The fork's two tines can be set wider or narrower along a crossbar. Each hangs from a sleeve that slides on the bar; that sleeve is yours.

The bar is a precision tube, 70 mm high and 40 mm deep, true within 0.3 mm, with 8 mm corners. The tine, a 50 mm square tube, is joined on underneath and runs forward. A 10 mm gusset braces it against the sleeve's front, up to 68 mm above the tine. In the proof test each tine carries 740 N, 238 mm ahead of the bar's centre. A hand knob with an M8 stud clamps from behind, at the bar's mid height. An index plunger with an M12 body comes from above, on the bar's centre line. Threaded bosses for both are added outside.

Along the bar there is room for 100 mm. It must slide by hand after all welding, in a dusty room. 120 a year.

Four things are welded to this sleeve, and each weld pulls it out of shape. So I start from hollow section with a 5 mm wall, weld everything on, and only then mill the bore to fit the bar. The material is S355.

Outside it is 80 × 50 mm. The finished bore is 71 × 41 mm, 1 mm over the bar each way, which covers the bar's tolerance and some dust. That leaves 4.5 mm of wall. The tine's 740 N × 238 mm = 176 N·m presses the bar's edges with about 3.3 kN over a 54 mm height, which is what the bar's 8 mm corners leave flat.

At 64 mm long, the play lets a tine swing by about 1 in 64 while loose, which the knob takes up. A 9 mm hole in the rear wall passes the M8 stud, and a 13.5 mm hole on top passes the plunger. The latter is 0.4 mm off the sleeve's middle, since the sleeve sits that much off the bar when clamped.

The part in build123d (millimetres):

```python
"""Tine slider. z runs along the bar from one end of the sleeve; x runs up and y forward, both from the sleeve's middle."""

from build123d import *

CLEAR = {4: 4.5, 5: 5.5, 6: 6.6, 8: 9, 10: 11, 12: 13.5, 16: 17.5, 20: 22}
DROP_OFFSET = 248
BAR_D = 40
SLIDER_L = 64
SLIDER_H = 80
SLIDER_D = 50
SLIDER_WALL = 4.5
SLIDER_PLAY = 0.1
SLIDER_CORNER = 11
SLIDER_INSIDE = 7.5
SLIDER_Y = BAR_D / 2 + SLIDER_PLAY + SLIDER_WALL - SLIDER_D / 2 - DROP_OFFSET
UP = (Align.CENTER, Align.CENTER, Align.MIN)
X = Vector(1, 0, 0)
Y = Vector(0, 1, 0)


def peg(at, along, d, length, mode=Mode.ADD):
    with Locations(Plane(origin=at, z_dir=along)):
        Cylinder(d / 2, length, align=UP, mode=mode)


def hole(at, along, d, depth):
    peg(at, along, d, depth, Mode.SUBTRACT)


PLUNGER_Y = -DROP_OFFSET - SLIDER_Y
SLIDER_HOLES = [((SLIDER_H / 2, PLUNGER_Y, SLIDER_L / 2), -X, CLEAR[12]), ((0, -SLIDER_D / 2, SLIDER_L / 2), Y, CLEAR[8])]


def slider_bore():
    with BuildSketch() as bore:
        RectangleRounded(SLIDER_H - 2 * SLIDER_WALL, SLIDER_D - 2 * SLIDER_WALL, SLIDER_INSIDE)
    return bore.sketch


with BuildPart() as tube:
    with BuildSketch():
        RectangleRounded(SLIDER_H, SLIDER_D, SLIDER_CORNER)
        add(slider_bore(), mode=Mode.SUBTRACT)
    extrude(amount=SLIDER_L)
    for at, way, d in SLIDER_HOLES:
        hole(at, way, d, SLIDER_WALL)

result = tube.part
```
